This folding arm of a toy quadcopter holds a geared motor and a propeller. Millimetres, from the rotor's axis at the closed arm's underside; x points away from the hinge, z up.

- Hinge: fixed post, 5.8 diameter, at x -79.4, y 4.5, between thrust faces at z 5.15 and 11.35. The arm folds 120°.
- A sprung tooth (radius 0.7, 6.7 N/mm) rests 4.05 from the post's axis, from z 5.5 up. Seen from above it stands 147° anticlockwise from x when open, 27° when folded. It must press the arm on either stop with 12 mN·m.
- Motor: 8 x 16, along x at z 6.2, front face at x -9.3. Its leads, with a 3.6 x 1.2 plug, leave upward beside the post.
- Upper rotor bearing: 4.4 seat, shoulder at z 12.5.
- A 1 mm cover closes the underside, with 1.4 tapping screws at x 9.7, -30 and -66.9.
- Load: 15 N up or down at the rotor.
- 300,000 a year.

The hinge leaves only 6.1 mm of height at the root, where the hand's load bends hardest: 15 N x 74 mm = 1.1 N·m. The arm is an ABS moulding, a channel open downward so that motor and leads go in from below.

At the root its side walls are 2.7 mm thick, and the stress is about 31 MPa. Walls of 1.6 mm would reach about 45, which is past ABS's yield. Further out 0.95 mm is enough.

The knuckle is a closed ring with 0.1 mm of play a side. A land at its foot, 4.85 mm in radius, ends in two 38° flanks. On each the tooth is pushed out by 0.5 mm: with its centre 5.25 mm from the pivot, 3.35 N x 0.78 x 5.25 mm = 14 mN·m, a little over the 12 asked.

Two cross ribs, each with a throat 7.8 mm wide, pinch the 8 mm motor, and six holes above let its heat out. A 4.3 x 1.8 mm slot beside the knuckle passes the plug.

CAD program (FreeCAD, mm):

```python
"""Rear right arm."""

import math
import FreeCAD as App
import Part
from FreeCAD import Vector

WALL = 1.0
THIN = 0.95
DRAFT = 0.6
PILOT_D = 1.1
PILOT_DEEP = 4
BOSS_D = 3.1
ARM_WIDE, ARM_HIGH, ARM_OFFSET, ARM_BLEND = 13.4, 12.3, 4.5, 0.7
ROOT_TOP, ROOT_SIDE, ELBOW, NOTCH = 11.3, 4.3, 9, (23, 27)
ROOT_ROOF, ROOT_LENGTH = 1.2, 25.5  # the root's thick walls bear a hand's 15 N at the rotor
REAR = dict(length=79.5, bearing=35, fold=-120, root=5.2, ramp=(25, 30), wall=2.7, finger=-115, hand=-1)
POST_D = 5.8
POST_PLAY = 0.1
KNUCKLE_D = 8.8
KNUCKLE_TOP_D = 8.2
CAM_R, CAM_HIGH, CAM_FLANK, CAM_CREST = 4.85, 2.4, 38, 0.3
TOOTH_R = 0.7
PRELOAD = 0.5
TOOTH_LIFT = 0.3
LEAD_SLOT, LEAD_SLOT_R, LEAD_SLOT_ANGLE, LEAD_SLOT_TURN = (4.3, 1.8), 6.5, -41, -34  # passes the motor's plug on its leads
POD_D, POD_NOSE, POD_NOSE_R, POD_PAD_WIDE, POD_PAD_Z, SOCKET_WIDE, SOCKET_Z = 18.8, 11.6, 4.5, 10.6, (5, 11.2), 6, (6, 10)
POD_PROFILE = [(9.25, 11.5), (8.4, 12.5), (7.8, 12.7), (7.4, 14.6), (6.9, 15), (5.9, 15), (5.4, 13.9)]
POD_CEILING = [(8.3, 11.1), (6.8, 11.9), (6.4, 12.9)]
ARM_VENT_XS, ARM_VENT_Y, ARM_VENT_D = (-11, -16, -21), 2.9, 2.6
POD_RIB_X, POD_RIB_PROUD, POD_RIB_HIGH = -8.6, 0.6, 11.2
CRADLE_XS = (-13.5, -23.5)
CRADLE_PINCH = 0.2
COVER_SCREW_XS = (9.7, -30)
ROOT_SCREW = (12.5, -0.4)
MOTOR_D = 8
MOTOR_LENGTH = 16
MOTOR_X = -9.3
MOTOR_Z = 6.2
BUSH_D = 4.4
BUSH_FLANGE = 0.8
UPPER_BUSH_Z = 11.7
FINGER_R = CAM_R - TOOTH_LIFT - PRELOAD

XY = App.Placement()
XZ = App.Placement(Vector(), App.Rotation(Vector(1, 0, 0), 90))
YZ = App.Placement(Vector(), App.Rotation(Vector(1, 1, 1), 120))


def tan(degrees):
    return math.tan(math.radians(degrees))


def polar(radius, degrees, centre=(0, 0)):
    return centre[0] + radius * math.cos(math.radians(degrees)), centre[1] + radius * math.sin(math.radians(degrees))


def rect(x0, x1, y0, y1, radius=0):
    return [(x0, y0, radius), (x1, y0, radius), (x1, y1, radius), (x0, y1, radius)]


def centred(wide, high, radius=0, at=(0, 0)):
    return rect(at[0] - wide / 2, at[0] + wide / 2, at[1] - high / 2, at[1] + high / 2, radius)


def outline(corners, inset=0.0, z=0.0):
    """A closed outline through corners (x, y) or (x, y, radius), drawn in by inset."""
    points = [Vector(c[0], c[1], z) for c in corners]
    turn = math.copysign(1, sum(a.cross(b).z for a, b in zip(points, points[1:] + points[:1])))
    spans = []
    for k, (corner, point) in enumerate(zip(corners, points)):
        come = (point - points[k - 1]).normalize()
        go = (points[(k + 1) % len(points)] - point).normalize()
        inward = Vector(0, 0, turn).cross(come + go) * (1 / (1 + come.dot(go)))
        point, convex = point + inward * inset, math.copysign(1, come.cross(go).z * turn)
        if len(corner) < 3 or not corner[2]:
            spans.append([point])
            continue
        radius = max(corner[2] - convex * inset, 0.15)
        leg = radius * abs(come.cross(go).z) / (1 + come.dot(go))
        middle = point + (inward - Vector(inward).normalize()) * (radius * convex)
        spans.append([point - come * leg, middle, point + go * leg])
    edges = []
    for span, following in zip(spans, spans[1:] + spans[:1]):
        if len(span) == 3:
            edges.append(Part.Arc(*span).toShape())
        edges.append(Part.LineSegment(span[-1], following[0]).toShape())
    return Part.Wire(edges)


def drafted(corners, z0, z1, draft=DRAFT, inset=0.0, past=0.0, plane=XY):
    """An extrusion that has its outline at z0 and narrows toward z1. It starts `past` before z0."""
    start = z0 - math.copysign(past, z1 - z0)
    ends = [outline(corners, inset - past * tan(draft), start), outline(corners, inset + abs(z1 - z0) * tan(draft), z1)]
    solid = Part.makeLoft(ends, True, True)
    solid.Placement = plane
    return solid


def pin(at, z0, z1, d, draft=DRAFT):
    """A round boss or core pin of diameter d at z0, which narrows toward z1."""
    base, high = Vector(at[0], at[1], z0), z1 - z0
    if draft:
        return Part.makeCone(d / 2, d / 2 - high * tan(draft), high, base)
    return Part.makeCylinder(d / 2, high, base)


def turned(profile):
    """A profile of (radius, z), revolved."""
    points = [Vector(r, 0, z) for r, z in profile]
    return Part.Face(Part.makePolygon(points + points[:1])).revolve(Vector(0, 0, 0), Vector(0, 0, 1), 360)


def reach(arm):
    """From the pivot to the rotor, along the arm's axis."""
    return math.sqrt(arm["length"] ** 2 - ARM_OFFSET ** 2)


def heading(arm):
    return arm["bearing"] + arm["hand"] * math.degrees(math.asin(ARM_OFFSET / arm["length"]))


def arm_plan(arm):
    """The arm between knuckle and pod. Its outer side leaves the knuckle on a tangent."""
    x, half = -reach(arm), ARM_WIDE / 2
    elbow = (ELBOW, -half - ARM_OFFSET)
    touch = math.degrees(math.atan2(elbow[1], elbow[0]) - math.acos((KNUCKLE_D / 2 - 0.3) / math.hypot(*elbow)))
    return [polar(KNUCKLE_D / 2 - 0.3, touch, (x, ARM_OFFSET)), (x + ELBOW, -half, 4), (-4, -half), (-4, half),
            (x + NOTCH[1], half, 2), (x + NOTCH[0], ROOT_SIDE, 2), (x + 1.8, ROOT_SIDE)]


def detent_cam(arm):
    """The land on the knuckle's foot, about the pivot, with the arm along x. Open or folded, the finger's tooth presses on one of its flanks."""
    opened = arm["hand"] * (arm["finger"] - heading(arm))
    flanks = []
    for angle, side in ((opened, -1), (opened - abs(arm["fold"]), 1)):
        touch = polar(-TOOTH_R, angle - side * CAM_FLANK, polar(FINGER_R + PRELOAD + TOOTH_R, angle))
        flanks.append([polar(along, angle + side * (90 - CAM_FLANK), touch) for along in (-1, 6)])
    points = [Vector(x, y, arm["root"]) for x, y in [(0, 0), *flanks[1], *flanks[0][::-1], (0, 0)]]
    cam = Part.Face(Part.makePolygon(points)).extrude(Vector(0, 0, CAM_HIGH))
    cam = cam.common(Part.makeCylinder(CAM_R, CAM_HIGH, Vector(0, 0, arm["root"])))
    crests = [e for e in cam.Edges if math.hypot(e.CenterOfMass.x, e.CenterOfMass.y) > CAM_R - 0.01]
    return cam.makeFillet(CAM_CREST, crests)


def arm_side(corners):
    """A side profile of the arm, in x and z."""
    return drafted(corners, 30, -30, 0, plane=XZ)


def arm_underside(arm, lift):
    """The cover's underside, or a line that runs `lift` above it."""
    x, (high, low) = -reach(arm), arm["ramp"]
    x += lift * math.tan(math.atan2(arm["root"], low - high) / 2)
    return [(x + high, arm["root"] + lift), (x + low, lift), (30, lift)]


def arm_rim(arm, lift=WALL):
    """The arm's lower edge: the root's underside, then the top of the cover. At the root the cover lies between the walls."""
    (high, _), low, end = arm_underside(arm, lift)
    return [(-reach(arm) - 25, arm["root"]), (high + (low[0] - high) * lift / arm["root"], arm["root"]), low, end]


def arm_form(arm, wall):
    """Beam and pod, or with a wall the room in them."""
    x, low = -reach(arm), -1 - wall
    top = [(x - 10, low), (20, low), (20, ARM_HIGH - wall), (x + NOTCH[1] - 1, ARM_HIGH - wall, 0 if wall else 2), (x + NOTCH[0], ROOT_TOP - wall, 0 if wall else 2), (x - 10, ROOT_TOP - wall)]
    dome = POD_CEILING if wall else POD_PROFILE
    form = drafted(arm_plan(arm), 0, 14, DRAFT, wall, past=2).common(arm_side(top))
    if not wall:
        # The top's long edges, without those that run across the arm
        rims = [e for e in form.Edges
                if min(v.Z for v in e.Vertexes) > ROOT_TOP - 0.1 and e.BoundBox.XLength > 0.05]
        form = form.makeFillet(ARM_BLEND, rims)
    return form.fuse(turned([(0, low), (POD_D / 2 - wall + 0.02, low), *dome, (0, dome[-1][1])]))


def guard_socket(past=0.5):
    """The socket for a propeller guard in the pod's nose."""
    return drafted(rect(-SOCKET_WIDE / 2, SOCKET_WIDE / 2, *SOCKET_Z, 0.5), POD_NOSE, POD_D / 2, 2, past=past, plane=YZ)


def pod_nose(z0, z1, draft=DRAFT):
    """The pod is drawn out to an egg's point."""
    touch = math.degrees(math.acos((POD_D / 2 - POD_NOSE_R) / (POD_NOSE - POD_NOSE_R)))
    x, y = polar(POD_D / 2 - 0.05, touch)
    return drafted([(x, -y), (x + y * tan(touch), 0, POD_NOSE_R), (x, y)], z0, z1, draft)


def pod_pad():
    """It carries the guard's socket."""
    half = POD_PAD_WIDE / 2
    return drafted([(7, -half), (POD_NOSE + 0.1, 1 - half, 1.5), (POD_NOSE + 0.1, half - 1, 1.5), (7, half)], *POD_PAD_Z)


def pod_rib(z0, z1, draft=DRAFT):
    """It runs up each side of the arm, where that meets the pod."""
    half = ARM_WIDE / 2 + POD_RIB_PROUD
    return drafted(rect(POD_RIB_X, -4, -half, half, 0.4), z0, z1, draft)


def lead_slot_place(arm):
    x, y = polar(LEAD_SLOT_R, LEAD_SLOT_ANGLE, (-reach(arm), ARM_OFFSET))
    return App.Placement(Vector(x, y, 0), App.Rotation(Vector(0, 0, 1), LEAD_SLOT_TURN))


def cover_screws(arm):
    """Their places on the cover's underside: in the pod's nose, behind the motor, and at the root."""
    return [*[(x, 0, 0) for x in COVER_SCREW_XS], (ROOT_SCREW[0] - reach(arm), ROOT_SCREW[1], arm["root"])]


def motor_seat(x0, x1, d=MOTOR_D):
    return Part.makeCylinder(d / 2, abs(x1 - x0), Vector(min(x0, x1), 0, MOTOR_Z), Vector(1, 0, 0))


arm = REAR

pivot, inner, roof = (-reach(arm), ARM_OFFSET), ARM_WIDE / 2 - 0.6, ARM_HIGH - 0.5
ribs = [drafted(centred(THIN, 2 * inner, 0, (x, 0)), MOTOR_Z - 1.5, roof, -DRAFT) for x in CRADLE_XS]
# The cradles pinch the motor's can
throat = centred(MOTOR_LENGTH, MOTOR_D - CRADLE_PINCH, 0, (MOTOR_X - MOTOR_LENGTH / 2, 0))
seat = motor_seat(MOTOR_X, MOTOR_X - MOTOR_LENGTH).common(drafted(throat, MOTOR_Z, roof))
mouth = drafted(throat, MOTOR_Z, 0, -10)
ribs = [rib.cut(seat).cut(mouth) for rib in ribs]
for x in (MOTOR_X + 0.05 + THIN / 2, MOTOR_X - MOTOR_LENGTH - 0.05 - THIN / 2):
    ribs.append(drafted(centred(THIN, 3, 0, (x, 0)), MOTOR_Z + 2.2, roof - 0.1, -DRAFT))

part = arm_form(arm, 0)
part = part.multiFuse([pod_nose(0, POD_PAD_Z[1]), pod_pad(), pod_rib(0, POD_RIB_HIGH)])
part = part.cut(drafted(arm_plan(arm), 0, ROOT_TOP - ROOT_ROOF, DRAFT, arm["wall"], past=2))
part = part.cut(arm_form(arm, THIN).common(drafted(rect(pivot[0] + ROOT_LENGTH, 20, -20, 20), -3, 20, 10)))
knuckle = Part.makeCone(KNUCKLE_D / 2, KNUCKLE_TOP_D / 2, ROOT_TOP - arm["root"], Vector(*pivot, arm["root"]))
part = part.multiFuse([knuckle, detent_cam(arm).translated(Vector(*pivot, 0))])
part = part.fuse(pin(pivot, arm["root"], ROOT_TOP - 0.5, KNUCKLE_D + 0.1, -DRAFT).common(drafted(arm_plan(arm), 0, ROOT_TOP, DRAFT, arm["wall"] / 2)))  # inside the arm it has the core's draft
part = part.fuse(drafted(centred(3, 3.4, 0.8, (COVER_SCREW_XS[0] - 0.05, 0)), 0, SOCKET_Z[0], 0))
part = part.multiFuse(ribs)
part = part.multiFuse([pin((x, y), z + WALL, top, BOSS_D - 0.1, -DRAFT) for (x, y, z), top in zip(cover_screws(arm)[1:], (roof, ROOT_TOP - 0.5))])
part = part.fuse(drafted(rect(pivot[0] + ROOT_SCREW[0] - 0.8, pivot[0] + ROOT_SCREW[0] + 0.8, 0.5, ROOT_SIDE - 1), arm["root"] + WALL, ROOT_TOP - 0.5, -DRAFT))  # ties the boss to the wall
part = part.fuse(pin((0, 0), UPPER_BUSH_Z + BUSH_FLANGE, POD_CEILING[-1][1] + 0.3, BUSH_D + 2.2, 0))
part = part.cut(arm_side([*arm_rim(arm), (30, -5), (pivot[0] - 25, -5)]))
# The knuckle is a closed ring, and its bore has the post's own draft
part = part.cut(pin(pivot, arm["root"], ROOT_TOP + 1, POST_D + 2 * POST_PLAY))
part = part.cut(pin(pivot, arm["root"], arm["root"] + 0.3, POST_D + 2 * POST_PLAY + 0.4, 40))
part = part.cut(pin((0, 0), 11, 16, BUSH_D, 0))
part = part.cut(drafted(centred(*LEAD_SLOT, 0.4), ROOT_TOP, 0, -DRAFT, past=1, plane=lead_slot_place(arm)))
part = part.cut(guard_socket())
for x in ARM_VENT_XS:
    for y in (-ARM_VENT_Y, ARM_VENT_Y):
        part = part.cut(pin((x, y), ARM_HIGH - THIN - 0.01, 14, ARM_VENT_D, 0))
for x, y, z in cover_screws(arm):
    part = part.cut(pin((x, y), z, z + WALL + PILOT_DEEP - 0.3, PILOT_D, 0))

result = part.removeSplitter()
Part.show(result)
```
